Each drive wheel of a robot trails on an arm, and the arm's hinge has to hang under a flat steel plate and keep the wheel pointing straight ahead; 6,000 hinges a year. Datum is the middle of the hinge on the plate's underside, y forward: M6 threads at (0, ±13), two locating pins that stand out 4 mm, a round one of 4 mm at (-11, 16) and a diamond one of 3.98 mm at (11, -16), relieved toward the first so that the holes' distance may be 0.1 mm out, and a 9.95 mm hinge pin that runs across, 28 mm below. The arm is 42 mm wide over its bushes, reaches 14 mm above the pin and swings 5.7 degrees each way, and the tyre, which meets the floor 55 mm outboard and 100 mm below the plate, brings 132 N upward, up to 121 N of drive and about 90 N sideways.

Direction is what this part is for. Screws alone, in 6.6 mm holes 26 mm apart, would let it turn by 1.3 degrees and the tyre would scrub. So two holes of 4.03 mm slip over the locating pins, set on a diagonal to stand 38.8 mm apart.

It is a U of 4 mm S355, laser-cut, bent and zinc-plated. A bend is never exact enough for the hinge line, so the pin's 10 mm holes and the locating holes are drilled and reamed after bending, in one jig.

Inside it measures 42.8 mm, which gives the arm 0.8 mm of end play for the tolerance of two bent pieces. Above the pin 24 mm stay free, enough for the arm's nose and the screw heads.

The weakest place is the web, 46 mm wide, at its two screw holes. The tyre tilts the bracket with 132 x 0.055 + 90 x 0.1 = 16 N m, and half of that bends the web: 8,000 / 87 = 92 MPa, about a quarter of yield.

The part in build123d (millimetres):

```python
"""Pivot bracket."""

import math
from build123d import *

SIDES = {"left": -1, "right": 1}
CHAMFER = 0.5
CHASSIS_Z = 100
DOWEL_SLIP = 4.03
PIVOT_Z = 72
PIVOT_R = 14
PIVOT_D = 10
FORK_T, FORK_W, FORK_PITCH = 4, 50.8, 26  # 0.8 of end play for the two bent pieces
FORK_DOWELS = [(-11, 16), (11, -16)]
DOWN = (0, 0, -1)


def outline(corners, inset=0):
    """A face through corners (u, v, radius), counter-clockwise, set in all round by inset."""
    points, bends = [Vector(*c[:2]) for c in corners], []
    for k, corner in enumerate(corners):
        into, out = (points[k] - points[k - 1]).normalized(), (points[(k + 1) % len(points)] - points[k]).normalized()
        turn, left = math.atan2(into.cross(out).Z, into.dot(out)), Vector(-into.Y - out.Y, into.X + out.X).normalized()
        tip = points[k] + left * (inset / math.cos(turn / 2))
        r = corner[2] - math.copysign(1, turn) * inset if len(corner) > 2 else 0
        reach = r * abs(math.tan(turn / 2))
        bends.append((tip - into * reach, tip + left * math.copysign(r / math.cos(turn / 2) - r, turn), tip + out * reach) if r > 0 else (tip,))
    edges = []
    for k, bend in enumerate(bends):
        edges += [Edge.make_line(bends[k - 1][-1], bend[0])] + ([Edge.make_three_point_arc(*bend)] if len(bend) > 1 else [])
    return Face(Wire(edges))


def symmetric(corners):
    """The corners of the right half, then those of the left."""
    return [*corners, *[(-c[0], *c[1:]) for c in reversed(corners) if c[0]]]


def folded(path, t):
    """The section of sheet t thick that lies left of path, bent at an inner radius of t."""
    points = [Vector(*p) for p in path]
    ways = [(b - a).normalized() for a, b in zip(points, points[1:])]
    near, far = [], []
    for point, into, out in zip(points, [ways[0], *ways], [*ways, ways[-1]]):
        turn = into.cross(out).Z
        other = point + Vector(-into.Y - out.Y, into.X + out.X) * (t / (1 + into.dot(out)))
        near.append((point.X, point.Y, 2 * t if turn > 0 else t)[: 3 if abs(turn) > 0.01 else 2])
        far.append((other.X, other.Y, t if turn > 0 else 2 * t)[: 3 if abs(turn) > 0.01 else 2])
    return outline(near + far[::-1])


def across(corners, inset=0):
    """A side outline, drawn through the whole width."""
    return Solid.extrude(Plane.YZ.offset(-400) * outline(corners, inset), (800, 0, 0))


def holes(sizes):
    """Round faces for {diameter: [(u, v), ...]}."""
    return [Face(Wire.make_circle(d / 2, Plane((u, v, 0)))) for d, points in sizes.items() for u, v in points]


def turned(*profile):
    """A solid of revolution about z through (r, z), counter-clockwise."""
    return Solid.revolve(Plane.XZ * outline(profile), 360, Axis.Z)


def bores(mouths, way, d, depth):
    """Reamed holes, each with a lead-in at its mouth."""
    return [Plane(at, z_dir=way) * turned((0, 0), (d / 2 + CHAMFER, 0), (d / 2, CHAMFER), (d / 2, depth), (0, depth)) for at in mouths]


def level(points, z):
    return [(x, y, z) for x, y in points]


def fork(width, t, drop, eye_r, pin):
    """A U that hangs under a plate, with a pin hole through both cheeks."""
    half = FORK_PITCH / 2 + 10
    with BuildPart() as bracket:
        with BuildSketch(Plane.XZ):
            add(folded([(width / 2, -drop - 30), (width / 2, 0), (-width / 2, 0), (-width / 2, -drop - 30)], t))
        extrude(amount=half + 5, both=True)
        add(across(symmetric([(half, -drop - eye_r, eye_r + 4), (half, 5)])), mode=Mode.INTERSECT)
        with BuildSketch(Plane.YZ):
            add(holes({pin: [(0, -drop)]}))
        extrude(amount=width, both=True, mode=Mode.SUBTRACT)
        with BuildSketch():
            add(holes({6.6: [(0, -FORK_PITCH / 2), (0, FORK_PITCH / 2)]}))
        extrude(amount=-t, mode=Mode.SUBTRACT)
    return bracket.part


with BuildPart() as bracket:
    add(fork(FORK_W, FORK_T, CHASSIS_Z - PIVOT_Z, PIVOT_R, PIVOT_D))
    for side in SIDES.values():
        add(bores([(side * FORK_W / 2, 0, PIVOT_Z - CHASSIS_Z)], (-side, 0, 0), PIVOT_D, FORK_T), mode=Mode.SUBTRACT)
    add(bores(level(FORK_DOWELS, 0), DOWN, DOWEL_SLIP, FORK_T), mode=Mode.SUBTRACT)

result = bracket.part
```
